This ring seals a valve disc of 62.4 mm in a seat bore of 63 mm, which it enters over a rounded lead-in from 65 mm. The disc's groove is centred on the ring's mid-plane: its mouth is 2.6 mm wide and 1 mm deep, behind it the groove widens over sloping shoulders to 5 mm, and its floor is 55.2 mm across. The ring slides in and out of the seat with strokes of up to 45 mm, against 10 bar of milk, beer or hot cleaning liquid at up to 120 °C, and must neither be pulled from its groove nor leave a gap at the groove's edges; 3,600 are needed a year.

Hot cleaning liquid points to EPDM, pressed to shape.

The crown is an arc that reaches 63.9 mm across, so the 63 mm bore squeezes it by 0.45 mm on the radius. Its neck is 2.9 mm wide in the 2.6 mm mouth. That pinches it by 0.15 mm on each side and closes the groove flush.

Behind the mouth the foot widens to 4.2 mm and locks under the sloping shoulders, so sliding can't draw it out. Toward the floor it narrows to 1.6 mm, which leaves room for the rubber to swell when hot. Its inner diameter of 54.9 mm sits lightly stretched on the 55.2 mm floor.

The mould parts at the flank of the foot, so no flash stands on the sealing face.

CAD program (build123d, mm):

```python
"""Seat seal."""

from build123d import *

RING_SEAT = 0.3  # a sealing ring sits this tight on its groove's floor, on the diameter
SEAT_D = 63
SQUEEZE, MOUTH_SQUEEZE = 0.45, 0.15  # on a sliding face; on the edges of a groove, which the seal closes flush
SEAL_GROOVE_DEPTH = 3.6
SEAL_MOUTH_W = 2.6
SEAL_MOUTH_DEPTH = 1
SEAL_W, SEAL_BACK_W, SEAL_SHOULDER = 4.2, 1.6, 1 / 3  # the seat seal's foot, and the slope of the shoulders that lock it; it has room to swell beside its back
DISC_D = 62.4

# Its foot locks behind the shoulders of the T groove, and its neck is squeezed in the groove's mouth
face, lip, back, neck = DISC_D / 2, DISC_D / 2 - SEAL_MOUTH_DEPTH, (DISC_D - RING_SEAT) / 2 - SEAL_GROOVE_DEPTH, SEAL_MOUTH_W / 2 + MOUTH_SQUEEZE
barb = lip - SEAL_SHOULDER * (SEAL_W / 2 - neck)
half = [(face, neck), (lip, neck), (barb, SEAL_W / 2), (barb - 0.8, SEAL_W / 2), (back, SEAL_BACK_W / 2)]
with BuildPart() as part:
    with BuildSketch(Plane.XZ):
        with BuildLine():
            Polyline(*half, *[(r, -z) for r, z in reversed(half)])
            ThreePointArc((face, -neck), (SEAT_D / 2 + SQUEEZE, 0), (face, neck))
        make_face()
    revolve()

result = part.part
```
